The front of an electrics cabinet that also carries a bench machine's tape drive. Places are x/z in mm, from the base's left end and the bench.

- Cabinet: x -110 to 195, z 75 to 485; its walls' M4 screws run 10 inside the edges.
- Base: M6 at x 30, 168 and z 103, 123.
- Roller housing: 28 spigot at -43/195.9, three M4 on a 39 circle.
- Motor posts, M5: -25/239, 20/194, -25/149.
- Rear arm, M5: -96/219, -86/199, -96/179; it holds 5 kg at x -376.
- Film posts, M8: -96/467, 180/470, 168/242, 156/176.5.
- Posts behind, M4: x -78, 163; z 145, 285.
- Earth ring behind, M4: 150/205, on a bare 12 mm spot.
- Controllers 45.3 square: 30/431, 117/431; display 164x84: 72/353; speed unit 53x81: -51/353, with M4 screws 45 above and below; lamp, button 12.2: 74/442, 74/411.
- Selectors 22.3, 12 mm thread, 6 mm nut: 42/283, 81/283.
- Four 14 mm cable holes: 118/112, 98/112, 140/124, 140/104.
- 150 a year.

This panel is a frame as much as a cover, so its threads set the thickness. At 10 mm, the M8 film posts get 8 mm of thread. Counterbores sink the M5 heads below the face and leave 4.5 mm under them. The M4 threads for the rear posts are blind, 6.5 mm deep, and their drill points stop 0.8 mm short of the front.

The reel arm loads its outer screws most: 49 N x 280 mm = 14 N m, or about 340 N on the two that stand 40 mm apart.

Selectors can't be fitted through 10 mm, as 2 mm of thread would be left for a 6 mm nut. The plate is pocketed from behind to 3 mm there. A second such pocket lies behind the controllers, lamp and button.

The square windows have their corners drilled out, so that square-cornered bodies go in.

The pockets, counterbores and blind holes need depth control, which a laser can't give. The plate is therefore milled, from 6061-T6, which also holds the threads well.

The model, in FreeCAD:

```python
"""Front plate. x and y are the machine's x and z; z runs forward from the face."""

import math
import FreeCAD as App
import Part
from FreeCAD import Vector

DOWN = Vector(0, 0, -1)
UP = Vector(0, 0, 1)
PITCH = {2.5: 0.45, 3: 0.5, 4: 0.7, 5: 0.8, 6: 1, 8: 1.25, 10: 1.5}
TAP_DRILL = {2.5: 2.05, 3: 2.5, 4: 3.3, 5: 4.2, 6: 5, 8: 6.8, 10: 8.5}
CLEAR = {2.5: 2.9, 3: 3.4, 4: 4.5, 5: 5.5, 6: 6.6}
CAP_HEAD = {2.5: 4.5, 3: 5.5, 4: 7, 5: 8.5, 6: 10}
EARTH_SPOT_D, EARTH_SPOT_T = 12, 0.2  # spot face under an earth ring, masked when the piece is coated
BASE_H = 70
BASE_Z = 75
DECK_Z = BASE_Z + BASE_H
CABLE_WAYS = [(118, 112), (98, 112), (140, 124), (140, 104)]  # from the base into the cabinet
WAY_D = 14
TAPE_T = 0.3
FILM_T = 0.1
LEDGE_H = 20.5
TAPE_Z = DECK_Z + LEDGE_H
SEAL_Z = TAPE_Z + TAPE_T + FILM_T
ROLLER_D = 60
FEED = (-43, SEAL_Z + ROLLER_D / 2)
BOSS_PCD = 39
BOSS_SPIGOT = 28
MOTOR_POSTS = [(-25, 239), (20, 194), (-25, 149)]
CABINET_X = (-110, 195)
CABINET_Z = (BASE_Z, 485)
PANEL_T = 10
FLANGE_W = 20
HOOD_SCREW_X, HOOD_SCREW_Z = (-75, 62, 160), (120, 302, 416)
HATCH_SCREW_Z = (158, *HOOD_SCREW_Z[1:])  # the right side's lowest lies above the deck
SIDE_SCREWS = [(CABINET_X[0] + FLANGE_W / 2, z) for z in HOOD_SCREW_Z] + [(CABINET_X[1] - FLANGE_W / 2, z) for z in HATCH_SCREW_Z]
ROOF_SCREWS = [(x, CABINET_Z[1] - FLANGE_W / 2) for x in HOOD_SCREW_X]
FLOOR_SCREWS = [(x, CABINET_Z[0] + FLANGE_W / 2) for x in (-60, 145)]
PANEL_BOLTS = [(x, z) for x in (30, 168) for z in (103, 123)]
CONTROLLERS, CONTROLLER_CUT = [(30, 431), (117, 431)], 45.3
LAMP, BUTTON, SMALL_HOLE = (74, 442), (74, 411), 12.2
SELECTORS = [(42, 283), (81, 283)]
SELECTOR_HOLE = 22.3
PANEL_SKIN, PANEL_POCKETS = 3, [((0, 147), (401, 461)), ((20, 103), (259, 307))]
DISPLAY = (72, 353)
DISPLAY_CUT = (164, 84)
SPEED_CONTROL, SPEED_CUT = (-51, 353), (53, 81)
PANEL_EARTH = (150, 205)
GEAR_POSTS = [(x, z) for x in (-78, 163) for z in (145, 285)]
FILM_AXIS = (-96, 467)
UPPER_GUIDE = (180, 470)
LOWER_GUIDE = (168, 242)
FILM_ROD = (156, 176.5)
LEFT_ARM_Z = 199
LEFT_ARM_SCREWS = [(-96, LEFT_ARM_Z + 20), (-86, LEFT_ARM_Z), (-96, LEFT_ARM_Z - 20)]
SPEED_CONTROLLER_PANEL_HY = 90  # screw holes, apart along y


def span(x, y, z, r=0):
    """A block between pairs of coordinates; its edges along z are rounded by r."""
    block = Part.makeBox(x[1] - x[0], y[1] - y[0], z[1] - z[0], Vector(x[0], y[0], z[0]))
    if r:
        block = block.makeFillet(r, [e for e in block.Edges if e.BoundBox.ZLength > 1])
    return block


def about(middle, size):
    return middle - size / 2, middle + size / 2


def drill(places, way, d, depth):
    return [Part.makeCylinder(d / 2, depth, p, way) for p in places]


def cone(places, way, d, depth, start=0):
    return [Part.makeCone(d / 2, 0, depth, p + way * start, way) for p in places]


def tap(places, way, m, depth):
    """Blind threads; the core hole runs on 2.5 pitches and ends in the drill's point."""
    core, deep = TAP_DRILL[m], depth + 2.5 * PITCH[m]
    return drill(places, way, m, depth) + drill(places, way, core, deep) + cone(places, way, core, 0.3 * core, deep)


def counterbore(places, way, m, depth):
    return drill(places, way, CLEAR[m], depth) + drill(places, way, CAP_HEAD[m] + 1, m + 0.5)


def countersink(places, way, m, depth):
    return drill(places, way, CLEAR[m], depth) + cone(places, way, 2.24 * m, 1.12 * m)


def earth_spot(place, way):
    return drill([place], way, EARTH_SPOT_D, EARTH_SPOT_T)


def polar(r, angle, centre=(0, 0)):
    return centre[0] + r * math.cos(math.radians(angle)), centre[1] + r * math.sin(math.radians(angle))


def circle(pcd, count, start=0, centre=(0, 0)):
    return [polar(pcd / 2, start + 360 * k / count, centre) for k in range(count)]


def corners(centre, pitch):
    return [(x, y) for x in about(centre[0], pitch[0]) for y in about(centre[1], pitch[1])]


def at_z(places, z=0):
    return [Vector(x, y, z) for x, y in places]


def cut_out(centre, size, depth):
    """A window for a square body, with the cutter run out at its corners."""
    window = span(about(centre[0], size[0]), about(centre[1], size[1]), (-depth, 0))
    return [window] + drill(at_z(corners(centre, (size[0] - 3, size[1] - 3))), DOWN, 4.4, depth)


plate = span(CABINET_X, CABINET_Z, (-PANEL_T, 0))
cuts = [span(x, y, (-PANEL_T, -PANEL_SKIN), 6) for x, y in PANEL_POCKETS]
for place in CONTROLLERS:
    cuts += cut_out(place, (CONTROLLER_CUT, CONTROLLER_CUT), PANEL_SKIN)  # IEC 61554, 48 x 48
cuts += cut_out(DISPLAY, DISPLAY_CUT, PANEL_T)
cuts += cut_out(SPEED_CONTROL, SPEED_CUT, PANEL_T)
cuts += drill(at_z(SELECTORS), DOWN, SELECTOR_HOLE, PANEL_SKIN)
cuts += drill(at_z([LAMP, BUTTON]), DOWN, SMALL_HOLE, PANEL_SKIN)
cuts += drill(at_z([FEED]), DOWN, BOSS_SPIGOT, PANEL_T)
cuts += drill(at_z(CABLE_WAYS), DOWN, WAY_D, PANEL_T)
cuts += drill(at_z(PANEL_BOLTS), DOWN, CLEAR[6], PANEL_T)
cuts += drill(at_z([FILM_AXIS, UPPER_GUIDE, LOWER_GUIDE, FILM_ROD]), DOWN, 8, PANEL_T)
cuts += drill(at_z(FLOOR_SCREWS + [(SPEED_CONTROL[0], z) for z in about(SPEED_CONTROL[1], SPEED_CONTROLLER_PANEL_HY)]), DOWN, 4, PANEL_T)
cuts += counterbore(at_z(MOTOR_POSTS + LEFT_ARM_SCREWS), DOWN, 5, PANEL_T)
cuts += countersink(at_z(circle(BOSS_PCD, 3, 60, FEED), -PANEL_T), UP, 4, PANEL_T)
cuts += tap(at_z(GEAR_POSTS + [PANEL_EARTH], -PANEL_T), UP, 4, 6.5)
cuts += earth_spot(Vector(*PANEL_EARTH, -PANEL_T), UP)
cuts += countersink(at_z(SIDE_SCREWS + ROOF_SCREWS), DOWN, 4, PANEL_T)

result = plate.cut(cuts).removeSplitter()
Part.show(result)
```
